An ultrasonic sensor looks out through a window in a robot's curved steel wall, and this plate holds it there. Each robot has four, so 4,000 a year.

The window is 38 wide and 67 high with 2 mm corners, in a wall of about 199 mm inner radius. M3 screws come through the wall from outside, on the window's centre line, 37.5 above and below its middle.

The sensor has two 16 mm transducers, one above the other, 25 apart. Each sits in a rubber bezel with a 19 mm neck, which snaps into the plate. The pair is centred 2.5 above the window's middle. The sensor's board lies 8 behind the plate's face and has two 3.2 mm holes, level with the pair's centre, 10 to each side.

No screw heads should show in the window. Loads are only the sensor's 11 g and a poking finger.

A flat plate against a round wall touches with its edges first. Over the full 37 mm width the wall curves away by 0.9 mm, so the body is cut 0.5 smaller than the window all round and its sides dip into it. Only two ears, 12 wide, lie behind the wall. Over that width the curve is just 0.1 mm, so they seat well.

The plate is laser-cut from 3 mm 5052 and powder coated. The thickness gives the M3 threads in the ears one diameter, so the wall screws need no nuts.

Two 19 mm holes take the bezels, with 6 mm of metal between them. The board is held by blind clinch standoffs in two 4.2 mm seats. Their heads lie flush in the face and vanish under the paint, so no screw shows. The seats are reamed in a jig after cutting, and keep over 4 mm from the bezel holes.

The part in CadQuery (millimetres):

```python
"""Sonar plate."""

import cadquery as cq

PANEL_T = 3
WINDOW_W = 38
WINDOW_H = 67
WINDOW_CORNER = 2
WINDOW_SCREWS = 75
STANDOFF_D = 4.2
INSERT_PLAY, EAR_W, EAR_L = 0.5, 12, 84  # the ears lie behind the wall
SONAR_Y = 2.5
SONAR_PITCH = 25
SONAR_SCREWS = 20
BEZEL_NECK = 19
BOTH = (1, -1)  # signs for a pair of holes, above and below a middle or to either side of it
SONAR_HOLES = [(s * SONAR_SCREWS / 2, SONAR_Y) for s in BOTH]


def window_plate(ear_hole=3):
    """A plate that lies in a window of the wall, with an ear behind the wall above and below."""
    ears = cq.Workplane("XY").rect(EAR_W, EAR_L).extrude(-PANEL_T).edges("|Z").fillet(3)
    return (
        cq.Workplane("XY")
        .rect(WINDOW_W - 2 * INSERT_PLAY, WINDOW_H - 2 * INSERT_PLAY)
        .extrude(-PANEL_T)
        .edges("|Z")
        .fillet(WINDOW_CORNER)
        .union(ears)
        .pushPoints([(0, s * WINDOW_SCREWS / 2) for s in BOTH])
        .hole(ear_hole)
    )


result = (
    window_plate()
    .pushPoints([(0, SONAR_Y + s * SONAR_PITCH / 2) for s in BOTH])
    .hole(BEZEL_NECK)
    .pushPoints(SONAR_HOLES)  # the standoffs' heads lie flush, under the paint
    .hole(STANDOFF_D)
)
```
